This frame holds the drive, mains parts and controls of a 7.3 kg laboratory shaker. Millimetres: x from the middle, y rearward, z above the bench.

- Floor top at z 8.5, in a housing 193.8 wide inside, its front at y -128.
- M4 from below: base (±67, -20), (±67, 30); feet (±67, -92), (±67, 100).
- Housing screws, 4.2: (±83.5, -70), (±83.5, 86); lifting loads them with 72 N together.
- M3: supply, 95.25×44.45 about (-4, 92); main board, 108×38 about (0, -101).
- Rear wall: outside at y 126, closing an opening 148 wide up to z 119.
- On it, at (x, z): fan (0, 88), holes 50 square; inlet 27×31 (54, 72); switch 19×13 (54, 104); D-sub (-52, 80).
- M4 earth studs: floor (-53, -69), wall (66, 38).
- A 4 mm drain pipe circles (32.4, -11.5) at 1.5 radius.
- Cooling air enters here. 2,000 yearly.

One piece has to carry everything from the base to the mains inlet, and connect it to earth. I cut it by laser from 1.5 mm galvanised steel DX51D and fold the rear wall up in a single bend. The nearest floor hole ends 7 mm before the bend, so folding leaves it round.

The floor is 192.2 mm wide and clears the housing by 0.8 mm at the front and sides. The rear wall is 156 mm wide and reaches z = 122, so it overlaps the housing's opening by at least 4 mm at each side and 3 mm at the top.

Air comes in through slots 4 mm wide, too narrow for a finger: 13 under the main board, 19 along each side and four in the wall beside the supply. Seven slots of 5 mm let it out at the fan.

The drain pipe sweeps a circle of 4 + 2 × 1.5 = 7 mm. Its hole is 10 mm, which leaves 1.5 mm all round.

CAD program (build123d, mm):

```python
"""Chassis."""

from math import radians, sqrt, tan
from build123d import *

WIDTH = 200
FRONT = -131
REAR = 133
HEM_Z = 5
WALL, DRAFT, FRONT_DRAFT, CORNER_R, BOW_R = 3, 1.5, 0.7, 26, 1000
NOSE_Y, NOSE_R = -35, 320  # ahead of here the sides curve in
SLOPE, KNEE_Z, KNEE_BLEND = 52, 69.5, 3.5
AXIS_Y = 23.5  # middle of the orbit
POST_X = 83.5
PILLARS = [(s * POST_X, y) for y in (-70, 86) for s in (-1, 1)]
FOOT_H, SHEET, BEND_R = 7, 1.5, 1.5
FLOOR_Z = FOOT_H + SHEET
BACK_Y, BACK_W, BACK_Z = 126, 156, 122
VENT_W, VENT_PITCH = 4, 7
FAN_AT = (0, 88)
FAN_HOLES = 50
INLET_AT, INLET, SWITCH_AT, SWITCH = (54, 72), (27, 31), (54, 104), (19, 13)
SERIAL_AT, SERIAL_HOLES, STUD_AT, BOND_AT = (-52, 80), 25, (66, 38), (-53, -69)
SUPPLY_AT = (-4, 92)
SUPPLY_HOLES = (95.25, 44.45)
MAIN_AT = (0, -101)
MAIN_HOLES = (108, 38)
RAIL_X = 67
FEET = [(s * RAIL_X, y) for y in (-92, 100) for s in (-1, 1)]
BASE_SCREWS = [(s * RAIL_X, y) for y in (-20, 30) for s in (-1, 1)]
FIN_PITCH = 7.2
DRAIN_AT = (4.5 * FIN_PITCH, -35)
DRAIN_HOLE = 10


def level(z):
    return Plane.XY.offset(z)


def grown(size, by):
    return size[0] + 2 * by, size[1] + 2 * by


def grid(at, pitch, count=(2, 2)):
    return [(at[0] + p.position.X, at[1] + p.position.Y) for p in GridLocations(*pitch, *count).local_locations]


OUTFALL = (DRAIN_AT[0], AXIS_Y + DRAIN_AT[1])


def outline(z, inset):
    """Plan of the casing at height z. Above the knee the bowed front lies back along the slope."""
    lean = (z - HEM_Z) * tan(radians(DRAFT)) + inset
    rise = z - KNEE_Z + inset / 3
    rise = max(rise, 0) if abs(rise) >= KNEE_BLEND else (rise + KNEE_BLEND) ** 2 / (4 * KNEE_BLEND)
    front = FRONT + inset + (z - HEM_Z - rise) * tan(radians(FRONT_DRAFT)) + rise / tan(radians(SLOPE))
    half, rear = WIDTH / 2 - lean, REAR - lean
    x = half - (NOSE_Y - front) ** 2 / (2 * NOSE_R)
    y = front + x**2 / (2 * BOW_R)
    with BuildSketch(level(z)) as plan:
        with BuildLine():
            Polyline((-half, NOSE_Y), (-half, rear), (half, rear), (half, NOSE_Y))
            for s in (-1, 1):
                TangentArc((s * half, NOSE_Y), (s * x, y), tangent=(0, -1))
            ThreePointArc((x, y), (0, front), (-x, y))
        make_face()
        fillet([v for v in plan.vertices() if abs(v.Y - NOSE_Y) > 1], CORNER_R - lean)
    return plan.sketch


def chassis_floor():
    with BuildSketch() as floor:
        add(outline(FLOOR_Z, WALL + 0.8).moved(Pos(0, 0, -FLOOR_Z)))
        with Locations((0, BACK_Y - SHEET - BEND_R)):
            Rectangle(WIDTH, 20, align=(Align.CENTER, Align.MIN), mode=Mode.SUBTRACT)
        for places, d in ((FEET + BASE_SCREWS, 4.5), (PILLARS, 5), (grid(SUPPLY_AT, SUPPLY_HOLES), 3.4), (grid(MAIN_AT, MAIN_HOLES), 4.2),
                          ([BOND_AT], 4), ([OUTFALL], DRAIN_HOLE)):
            with Locations(places):
                Circle(d / 2, mode=Mode.SUBTRACT)
        with Locations(grid(MAIN_AT, (VENT_PITCH, 0), (13, 1))):
            SlotOverall(40, VENT_W, rotation=90, mode=Mode.SUBTRACT)
        with Locations(grid((0, 0), (2 * POST_X + 2, VENT_PITCH), (2, 19))):
            SlotOverall(14, VENT_W, mode=Mode.SUBTRACT)
    return floor.sketch


def chassis_back():
    """The rear wall, in x and z."""
    with BuildSketch() as back:
        with Locations((0, FLOOR_Z + BEND_R)):
            Rectangle(BACK_W, BACK_Z - FLOOR_Z - BEND_R, align=(Align.CENTER, Align.MIN))
        fillet(back.vertices().group_by(Axis.Y)[-1], 4)
        for x, z in grid(FAN_AT, (VENT_PITCH, 0), (7, 1)):
            with Locations((x, z)):
                SlotOverall(2 * round(sqrt(28**2 - (x - FAN_AT[0]) ** 2)), 5, rotation=90, mode=Mode.SUBTRACT)
        with Locations(grid((-60, 50), (VENT_PITCH, 0), (4, 1))):  # beside the supply, which the air drawn in here cools
            SlotOverall(34, VENT_W, rotation=90, mode=Mode.SUBTRACT)
        for places, d in ((grid(FAN_AT, (FAN_HOLES,) * 2), 4.5), (grid(SERIAL_AT, (SERIAL_HOLES, 0), (2, 1)), 3.1), ([STUD_AT], 4)):
            with Locations(places):
                Circle(d / 2, mode=Mode.SUBTRACT)
        for at, size in ((INLET_AT, INLET), (SWITCH_AT, SWITCH), (SERIAL_AT, (19.6, 11.2))):
            with Locations(at):
                Rectangle(*grown(size, 0.1), mode=Mode.SUBTRACT)
    return back.sketch


with BuildPart() as chassis:
    with BuildSketch(level(FOOT_H)):
        add(chassis_floor())
    extrude(amount=SHEET)
    with BuildSketch(Plane.XZ.offset(-BACK_Y)):
        add(chassis_back())
    extrude(amount=SHEET)
    with BuildSketch(Plane.YZ), Locations((BACK_Y - SHEET - BEND_R, FLOOR_Z + BEND_R)):
        Circle(BEND_R + SHEET)
        Circle(BEND_R, mode=Mode.SUBTRACT)
        Rectangle(9, 9, align=(Align.MIN, Align.MAX), mode=Mode.INTERSECT)
    extrude(amount=BACK_W / 2, both=True)

result = chassis.part
```
